A leg frame bends at two lapped hinges, one beside each side of the patient's knee, and this is the lower half of each; 400 are needed a year. From the hinge axis, the calf tube, 20 mm outside and reamed to 15 mm for 27 mm of its length, begins 34 mm away and has a 4 mm cross hole, parallel to that axis, at 46 mm. The upper half is a 40 mm ball cut flat, with a 20 mm neck, and a 1 mm washer lies in the lap. Its pin is an 8 mm shoulder that passes 4.4 mm beyond the lap's middle and ends in 9 mm of M6. A fixed 6 mm stop pin stands 13 mm from the axis, reaches 4 mm into this half and lies opposite its neck at mid-swing. It must end the swing after 130°, at full bend with the two necks 58° apart. Up to 30 N m pry the lap open, and on the stop the neck may see 110 N m.

On the stop, 110 N m bends the 14.95 mm spigot that enters the tube: over 328 mm³ that is 335 MPa. 6061 would yield at about 276 MPa, so I choose 7075-T6 with about 500.

The hub is turned as a 40 mm ball with a 20 mm neck flush with the tube, then milled away to 0.5 mm past the middle to form its half of the lap. The spigot runs 24 mm into the tube and is cross-drilled for a 4 mm pin.

The hinge pin must not turn in this half, so its shoulder seats in an 8 mm recess and its M6 thread goes into a blind hole, which leaves the ball's outside closed. A curved slot 6.2 mm wide and 4.5 mm deep takes the stop pin; it spans 64.6° each way from the line opposite the neck, which with the play gives 130°. As it is symmetrical, one hub fits both sides.

The lap is milled to a radius of 21 mm, so that the pin stops the bend before the necks meet. Full bend leaves 58° between the necks. At a radius of 20.4 mm, which would just clear the ball, their edges need 58.7°; at 21 mm they need only 56.9°, and 0.4 mm is left between them. I ask the upper half's designer for the same 21 mm, as a neck left at 20.4 mm there would still strike this one.

The model, in CadQuery:

```python
"""Calf hub."""

from math import cos, degrees, radians, sin, sqrt
import cadquery as cq

BALL_R, NECK_D, NECK_END = 20, 20, 34
SPIGOT_D = 14.95
SPIGOT_END = 58
PIN_AT = 46
PIN_D = 4
LAP_GAP, LAP_R, SEAT_Z = 1, 21, 11.5  # at this lap radius, in both halves, the stop pin ends the bend before the necks meet
KNEE_STOP = (-8, 122)  # a pin in a curved slot of each hinge stops the knee here at every leg length
KNEE_STOP_PCR, KNEE_STOP_PIN, KNEE_STOP_SLOT, KNEE_STOP_DEEP = 13, 6, 6.2, 4.5


def polar(r, angle):
    return r * cos(radians(angle)), r * sin(radians(angle))


def tapped(z, size, pitch, thread):
    """A threaded hole of that length up from z, with its core hole."""
    r, depth = (size - pitch) / 2, thread + 2 * pitch
    return (
        cq.Workplane("XZ", origin=(0, 0, z))
        .polyline([(0, 0), (size / 2, 0), (size / 2, thread), (r, thread), (r, depth), (0, depth + 0.6 * r)])
        .close()
        .revolve(360, (0, 0, 0), (0, 1, 0))
    )


PIN_HEAD = SEAT_Z + 0.1
PIN_SHOULDER_D = 8
PIN_SHOULDER_L = 16
PIN_THREAD = 9
PIN_SEAT = PIN_SHOULDER_L - PIN_HEAD  # the shoulder reaches so far past the middle, into the calf hub
KNEE_SWEEP = (KNEE_STOP[1] - KNEE_STOP[0]) / 2 - degrees((KNEE_STOP_SLOT - KNEE_STOP_PIN) / 2 / KNEE_STOP_PCR)

# A ball with a neck and a spigot along x
blank = (
    cq.Workplane("XY")
    .moveTo(-BALL_R, 0)
    .threePointArc((0, BALL_R), (sqrt(BALL_R**2 - (NECK_D / 2) ** 2), NECK_D / 2))
    .lineTo(NECK_END - 1, NECK_D / 2)
    .lineTo(NECK_END, NECK_D / 2 - 1)
    .lineTo(NECK_END, SPIGOT_D / 2)
    .lineTo(SPIGOT_END - 1, SPIGOT_D / 2)
    .lineTo(SPIGOT_END, SPIGOT_D / 2 - 1)
    .lineTo(SPIGOT_END, 0)
    .close()
    .revolve(360, (0, 0, 0), (1, 0, 0))
)

lap = cq.Workplane("XY").workplane(offset=LAP_GAP / 2).circle(LAP_R).extrude(-2 * BALL_R)
shoulder = cq.Workplane("XY").circle(PIN_SHOULDER_D / 2).extrude(PIN_SEAT)

# Curved slot for the stop pin
outer, inner = KNEE_STOP_PCR + KNEE_STOP_SLOT / 2, KNEE_STOP_PCR - KNEE_STOP_SLOT / 2
start, end = 180 - KNEE_SWEEP, 180 + KNEE_SWEEP
stop_slot = (
    cq.Workplane("XY")
    .workplane(offset=LAP_GAP / 2)
    .moveTo(*polar(outer, start))
    .threePointArc((-outer, 0), polar(outer, end))
    .tangentArcPoint(polar(inner, end), relative=False)
    .threePointArc((-inner, 0), polar(inner, start))
    .tangentArcPoint(polar(outer, start), relative=False)
    .close()
    .extrude(KNEE_STOP_DEEP)
)

spigot_hole = cq.Workplane("XY").center(PIN_AT, 0).circle(PIN_D / 2).extrude(SPIGOT_D, both=True)

result = (
    blank.cut(lap)
    .cut(shoulder)
    .cut(stop_slot)
    .cut(spigot_hole)
    .cut(tapped(PIN_SEAT, 6, 1, PIN_THREAD + 1.5))
)
```
